- Outer front plate of a rover, framing two lamps and holding their windows. 40 a year.
- Datum: middle of the front; x across, y up.
- Behind it lies a flat plate, 200 x 51.7 and 2.28 thick, with a 56 x 36 opening in the middle and 2.4 mm holes behind the window screws.
- Lamps at x ±65: 41.4 x 31.4, corner radius 4.7, rising through this plate to its front face.
- Windows: 50 x 38 panes, 2 thick, over the lamps. Each has four M2 x 6 screws on 44 x 32, and presses its lamp back against a soft pad.
- M3 button screws, 5.7 mm heads, pass through to the body at x ±36 and ±96, y ±15.
- A pushing hand, 50 N; twigs, mud and wet grass.

The plate behind backs this one except at the lamps and over 56 x 36 mm in the middle, so a push hardly bends it. What it must do is hold eight small screws. In 2.28 mm 5052-H32 an M2 thread gets 5.7 turns, enough to clamp a pane without loose nuts, and the screw's end runs on into the hole behind.

It is laser cut, 199 x 48 with 2 mm corners, so it stays inside the edge of the plate behind it. The outer M3 heads still sit fully on it, with 0.6 mm to spare.

Each lamp opening is 42 x 32, giving 0.3 mm all round. Its 5 mm corner radius matters: the M2 holes stand right beside the corners, and with square corners they would touch the opening. Rounded, 1.8 mm of metal remains. The M3 holes are plain 3.4 mm clearance.

The model, in FreeCAD:

```python
"""Fascia."""

import FreeCAD as App
import Part
from FreeCAD import Vector

CORNERS = [(1, 1), (1, -1), (-1, -1), (-1, 1)]  # signs of x and y for each set of four screws
M2 = 2
M3_CLEAR = 3.4
BODY_W = 200
SHEET = 2.28
WALL_T = 7.94
SIDE_Y = (BODY_W - WALL_T) / 2
LONG_SCREW_Z = 15
LAMP_Y = 65
WINDOW_SCREW_W, WINDOW_SCREW_H = 44, 32
APERTURE_W, APERTURE_H, APERTURE_R = 42, 32, 5
FASCIA_W, FASCIA_H, FASCIA_R, FASCIA_SCREW_Y = 199, 48, 2, 36
FASCIA_SCREWS = [(s * FASCIA_SCREW_Y, v * LONG_SCREW_Z) for s, v in CORNERS]
CORNER_SCREWS = [(s * SIDE_Y, v * LONG_SCREW_Z) for s, v in CORNERS]
WINDOW_SCREWS = [(side * LAMP_Y + s * WINDOW_SCREW_W / 2, v * WINDOW_SCREW_H / 2) for side in (1, -1) for s, v in CORNERS]
width = FASCIA_W
height = FASCIA_H
window_screw_d = M2


def rounded_plate(w, h, r, x=0):
    box = Part.makeBox(w, h, SHEET, Vector(x - w / 2, -h / 2, 0))
    return box.makeFillet(r, [e for e in box.Edges if e.BoundBox.ZLength > SHEET / 2])


plate = rounded_plate(width, height, FASCIA_R)
cuts = [rounded_plate(APERTURE_W, APERTURE_H, APERTURE_R, x) for x in (LAMP_Y, -LAMP_Y)]
cuts += [Part.makeCylinder(M3_CLEAR / 2, SHEET, Vector(x, y, 0)) for x, y in FASCIA_SCREWS + CORNER_SCREWS]
cuts += [Part.makeCylinder(window_screw_d / 2, SHEET, Vector(x, y, 0)) for x, y in WINDOW_SCREWS]

result = plate.cut(cuts)
Part.show(result)
```
